Sheets like this, stacked 78 mm high, form the iron core of a small three-phase servomotor.

- Rotor: six magnet poles, 35 mm across, up to 4,500 rpm. The gap to the core should be about 0.5 mm.
- Winding: nine coils, each of 62 turns of 0.56 mm wire, wound in place by a needle. Paper 0.2 mm thick lines the room for them.
- Housing: an aluminium tube with a 64 mm bore. It is heated, takes the stack, and must grip it when cold.
- A 4 mm pin through the tube reaches in to a radius of 30.3 mm. It must stop the stack from turning when the housing is hot.
- Peak torque on the stack: 4.3 N m.
- 156 to a motor, 468,000 a year.

Six poles at 4,500 rpm reverse the iron's field at 225 Hz, so the core is made of thin electrical steel, M400-50A at 0.5 mm. At 468,000 sheets a year a progressive die is the obvious tool: it punches slots, notch and bore, then blanks the ring.

The bore is 36 mm, for the 0.5 mm gap. The outside is 64.08 mm, so the cooled tube grips it with 0.08 mm of interference.

Nine coils mean nine teeth. Their sides are parallel, 6.5 mm apart, so the flux density stays even along the tooth. Behind the slots the ring is at least 3.4 mm thick. With three teeth to each pair of poles, its flux peaks at 0.577 of a tooth's, for which 3.75 mm would match the tooth. So at its thinnest the ring runs about 9% denser than the teeth. Shoes at the tips spread the flux and leave slot mouths of 2.4 mm for the needle.

The notch for the pin is 4.2 mm wide and reaches in to 30 mm. It lies behind a tooth, where the ring has most metal. Even so, only 2.7 mm is left between each corner of the notch and the slot beside it. In these two short necks, at one tooth of the nine, the flux can be up to 1.4 times as dense as in the tooth.

CAD program (CadQuery, mm):

```python
"""Stator lamination."""

import math
import cadquery as cq

SHRINK_FIT = 0.08  # the stator over the bore of its housing, which is heated to take it


def polar(radius, angle):
    return radius * math.cos(math.radians(angle)), radius * math.sin(math.radians(angle))


STATOR_D = 64
STATOR_BORE = 36
LAMINATION = 0.5
NOTCH_W = 4.2
NOTCH_R = 30
SLOTS, TOOTH_W, YOKE, SHOE, SLOT_MOUTH = 9, 6.5, 4, 1.8, 2.4

SLOT_R, SHOE_R = STATOR_D / 2 - YOKE, STATOR_BORE / 2 + SHOE


def slot_outline():
    """One winding slot, on +X between two parallel-sided teeth, with its mouth running into the bore."""
    half = 180 / SLOTS
    beside = lambda r: polar(r, half - math.degrees(math.asin(TOOTH_W / 2 / r)))
    side = [(STATOR_BORE / 2 - 1, SLOT_MOUTH / 2), (SHOE_R - 0.7, SLOT_MOUTH / 2), beside(SHOE_R), beside(SLOT_R)]
    return [*side, (SLOT_R + 0.6, 0), *[(x, -y) for x, y in reversed(side)]]


slot = (
    cq.Workplane("XY")
    .polyline(slot_outline())
    .close()
    .extrude(LAMINATION)
    .edges("|Z")
    .filter(lambda e: abs(e.Center().y) > SLOT_MOUTH)  # the four corners beside the teeth
    .fillet(0.5)
)

# The notch for the stator's pin, in the rim behind a tooth.
notch = (
    cq.Workplane("XY")
    .box(STATOR_D / 2 + 0.5 - NOTCH_R, NOTCH_W, LAMINATION, centered=(False, True, False))
    .translate((NOTCH_R, 0, 0))
    .rotate((0, 0, 0), (0, 0, 1), -180 / SLOTS)
)

lamination = (
    cq.Workplane("XY")
    .circle((STATOR_D + SHRINK_FIT) / 2)
    .circle(STATOR_BORE / 2)
    .extrude(LAMINATION)
)
for i in range(SLOTS):
    lamination = lamination.cut(slot.rotate((0, 0, 0), (0, 0, 1), i * 360 / SLOTS))

result = lamination.cut(notch)
```
